A sheet-metal case slides into a metal bay, and the gap between them leaks radio noise. This part sits inside the case wall and bridges the gap through windows.
- Gap 0.5 to 1 mm; dents in the bay may press the contacts flush with the wall.
- Wall 1 mm thick. Five windows, 14.6 mm along the slide and 8.6 across, at 11.6 mm pitch, centred 32.3 mm from the case's handle end.
- Fixings for 2 mm rivets, measured from the handle end and from the middle window's centre line: 14.3/±17.4, 54/0 and 54/±23.2.
- The case goes in with its other end first, so the bay's edge crosses each window toward the handle end.
- Free depth behind the wall's inner face: 3.6 mm. At one of the two strips, a circuit board's edge leaves only 2 mm under one end finger, from 38 mm from the handle end onward.
- Dry indoor air, bare metal contact, repeated swaps.
- Two per unit: 400,000 a year.

To touch across a 1 mm gap, the contacts must stand more than 2 mm above the strip, and they must survive being pressed flush. I use 301 spring steel, 0.2 mm thick, which stays bare.

Each of the five fingers is 20 mm long and 7.4 wide, with a dome 2.8 mm high that stands 1.8 mm out of the wall. It is rooted on the side that enters the bay first, so the edge climbs the dome from the root and cannot catch the tip. Pressed flush, as a plain cantilever of 13 mm, it sees 3 x 190,000 x 0.2 x 1.8 / (2 x 13²) = 610 MPa, somewhat more because the dome hardly bends. The tip then swings in 3.1 mm, which the free depth just allows. Where the board's edge begins, 8 mm from the root, the finger comes in by about 0.9 mm, or 1.1 with its thickness, and clears the 2 mm there.

The fingers are cut free before they are domed, so each can draw in. The dome's foot has a radius of 0.8 mm, four thicknesses. Flat webs between the fingers tie the strip's two ends together.

The model, in CadQuery:

```python
"""Finger strip."""

import math

import cadquery as cq

FINGERS, FINGER_PITCH, FINGER_W, STRIP_T = 5, 11.6, 7.4, 0.2
DOME_X, DOME_D, DOME_H, DOME_FOOT_R = 33, 11.4, 2.8, 4 * STRIP_T
STRIP_X, STRIP_W, FINGER_X, FINGER_GAP, SLOT_X = (10.5, 58), 54, (26, 46), 1, 23
STRIP_RIVETS = [(14.3, y * FINGER_PITCH) for y in (-1.5, 1.5)] + [(54, y * FINGER_PITCH) for y in (-2, 0, 2)]
RIVET_HOLE = 2.1

ball = (DOME_D**2 / 4 + DOME_H**2) / (2 * DOME_H)
ball_z = DOME_H - ball
foot_x = math.sqrt((ball + DOME_FOOT_R) ** 2 - (DOME_FOOT_R - ball_z) ** 2)  # where the dome's foot meets the flat
foot_angle = math.atan2(foot_x, DOME_FOOT_R - ball_z)


def on_ball(r, angle):
    return r * math.sin(angle), ball_z + r * math.cos(angle)


def on_foot(r, angle):
    return foot_x - r * math.sin(angle), DOME_FOOT_R - r * math.cos(angle)


def flat(u, width):
    """A flat piece of strip between the limits u, centred on y = 0."""
    return cq.Workplane("XY", origin=(sum(u) / 2, 0, 0)).rect(u[1] - u[0], width).extrude(-STRIP_T)


def finger_strip_blank():
    """The strip without its domes, at its finished outline. The blank to be cut needs longer fingers, as doming draws them in."""
    blank = flat(STRIP_X, STRIP_W).edges("|Z").fillet(1)
    blank = blank.cut(flat((SLOT_X, FINGER_X[1]), FINGERS * FINGER_PITCH))
    finger = flat((FINGER_X[0], FINGER_X[1] + 2), FINGER_W).edges("|Z").fillet(1)
    for i in range(FINGERS):
        blank = blank.union(finger.translate((0, (i - FINGERS // 2) * FINGER_PITCH, 0)))
    web = flat((SLOT_X, FINGER_X[1]), FINGER_PITCH - FINGER_W - 2 * FINGER_GAP)
    for y in (-1.5, -0.5, 0.5, 1.5):  # webs between the fingers
        blank = blank.union(web.translate((0, y * FINGER_PITCH, 0)))
    rivets = cq.Workplane("XY").pushPoints(STRIP_RIVETS).circle(RIVET_HOLE / 2).extrude(-STRIP_T)
    return blank.cut(rivets)


finger_slice = cq.Workplane("XY", origin=(DOME_X, 0, 0)).box(2 * DOME_D, FINGER_W, 4 * DOME_H)

dome = (
    cq.Workplane("YZ", origin=(DOME_X, 0, 0))
    .moveTo(0, DOME_H)
    .threePointArc(on_ball(ball, foot_angle / 2), on_ball(ball, foot_angle))
    .threePointArc(on_foot(DOME_FOOT_R, foot_angle / 2), (foot_x, 0))
    .lineTo(foot_x, -STRIP_T)
    .threePointArc(on_foot(DOME_FOOT_R + STRIP_T, foot_angle / 2), on_ball(ball - STRIP_T, foot_angle))
    .threePointArc(on_ball(ball - STRIP_T, foot_angle / 2), (0, DOME_H - STRIP_T))
    .close()
    .revolve(360, (0, 0, 0), (0, 1, 0))
    .intersect(finger_slice)
)
footprint = (
    cq.Workplane("XY", origin=(DOME_X, 0, 0))
    .circle(foot_x)
    .extrude(-STRIP_T)
    .intersect(finger_slice)
)

strip = finger_strip_blank()
for i in range(FINGERS):
    place = (0, (i - FINGERS // 2) * FINGER_PITCH, 0)
    strip = strip.cut(footprint.translate(place)).union(dome.translate(place))

result = strip
```
